Please design the lever that turns a robot's end wheels. Four per robot, 240 a year; outdoors.

It sits on the knuckle's flat top, which is 60 mm long fore and aft and 34 wide. A 32 mm collar rises through the middle on the kingpin axis, which is the datum. The knuckle can be drilled to suit. The bearing housing hangs 10 mm above that face.

A tie rod's M10 stud stands 70 mm from the axis, straight ahead or behind, with its ball 12 mm above the lever. In service the rod passes up to 90 N m and slopes down from the lever by up to 11 degrees, when the wheel is fully up. Steering reaches 55 degrees each way.

If the wheel is knocked further round, this part must be the stop, before 62 degrees and with up to 180 N m. It can land on the housing's leg, which is 30 mm wide fore and aft and whose near face is 52.4 mm from the axis at this height. The lever goes on before the knuckle enters the housing from below, past a lug at the leg's foot, 31.9 mm from the axis. Any lever should fit any knuckle.

Only 10 mm is free under the housing, so a flat plate is the natural form: 7.94 mm S355, laser-cut, which leaves 2 mm of air. Two M6 screws hold it, countersunk because nothing may stand proud.

Screws alone shouldn't carry the torque. Two 5 mm dowels do, 23 mm from the axis. One sits in a close round hole, the other in a slot that points at the kingpin axis. Both take torque, while the slot frees their distance, so levers interchange. A laser can't hold their 0.02 mm of play, so after cutting the hole is reamed and the slot milled, both to 5.02 mm.

The lever is 24 mm wide. At 90 N m it takes 1.29 kN sideways, and 41 mm from the stud the bending stress is 69 MPa. At 55 degrees the rod also pulls along the lever with 1.84 kN, 16 mm above the plate's middle. That bends the plate the thin way and brings the stress to about 195 MPa. With the wheel fully up, the sloping rod also pulls the stud down with 0.43 kN, which makes it about 265, where S355 yields at 355.

Opposite the lever is a tail, 31 mm wide and 67.5 long. Turned one way, it meets the leg's corner at 57.5 degrees; the other way, the lever's flank does at about 61. At 180 N m the leg pushes with 3.4 kN, which bends the lever to about 107 MPa. The rod can still hold its 90 N m then, and at 61 degrees with the wheel fully up that adds about 313. At 420 MPa the lever's edge yields, so a hard knock can leave it slightly bent. The lever must become 30 mm wide: it then sees about 285 MPa, and meets the leg at 58 degrees.

The part in OpenSCAD (millimetres):

```openscad
// Steering arm. Its flank meets the housing's leg just past one lock, and its tail just past the other

$fn = 192;
eps = 0.01;

BAR = 7.94;
CLEAR_6 = 6.6;  // clearance holes by screw size
CLEAR_10 = 10.2;
LEVER_L = 70;
LEVER_SCREW_X = 23.5;
LEVER_SINK_D = 13.5;
STEERING_ARM_W = 24;
STEERING_TAIL = 52;  // the tail meets the housing's leg before the tie rod would meet the housing
TAIL_W = 31;
COLLAR_D = 32;
ARM_DOWEL = 5;
ARM_DOWELS = [[20, 11.5], [-20, -11.5]];
DOWEL_PLAY = 0.02;
DOWEL_SLOT = 1;  // the second pin stands in a slot that points at the first: it takes torque, and leaves their distance free

module slot(x1, x2, w) {
    hull()
        for (x = [x1, x2])
            translate([x, 0]) circle(d = w);
}

// Lies along a radius of the lever.
module dowel_slot(d, place) {
    translate(place)
        rotate(atan2(place[1], place[0]))
            slot(-DOWEL_SLOT / 2, DOWEL_SLOT / 2, d + DOWEL_PLAY);
}

module plan() {
    difference() {
        offset(r = -6) offset(delta = 6)
            union() {
                intersection() {
                    circle(r = 29);
                    square([3 * 29, 48], center = true);  // the flats give room past the lug at the leg's foot when the knuckle goes in
                }
                slot(-STEERING_TAIL, 0, TAIL_W);
                slot(0, LEVER_L, STEERING_ARM_W);
            }
        circle(r = COLLAR_D / 2 + 0.15);
    }
}

module countersunk_hole(d, sink_d) {
    translate([0, 0, -eps])
        cylinder(h = BAR + 2 * eps, d = d);
    translate([0, 0, BAR - sink_d / 2])
        cylinder(h = sink_d / 2 + eps, r1 = 0, r2 = sink_d / 2 + eps);
}

module arm() {
    difference() {
        linear_extrude(BAR) plan();
        translate([LEVER_L, 0, -eps])
            cylinder(h = BAR + 2 * eps, d = CLEAR_10);
        for (x = [-LEVER_SCREW_X, LEVER_SCREW_X])
            translate([x, 0, 0])
                countersunk_hole(CLEAR_6, LEVER_SINK_D);
        translate([ARM_DOWELS[0][0], ARM_DOWELS[0][1], -eps])
            cylinder(h = BAR + 2 * eps, d = ARM_DOWEL + DOWEL_PLAY);
        translate([0, 0, -eps])
            linear_extrude(BAR + 2 * eps)
                dowel_slot(ARM_DOWEL, ARM_DOWELS[1]);
    }
}

arm();
```
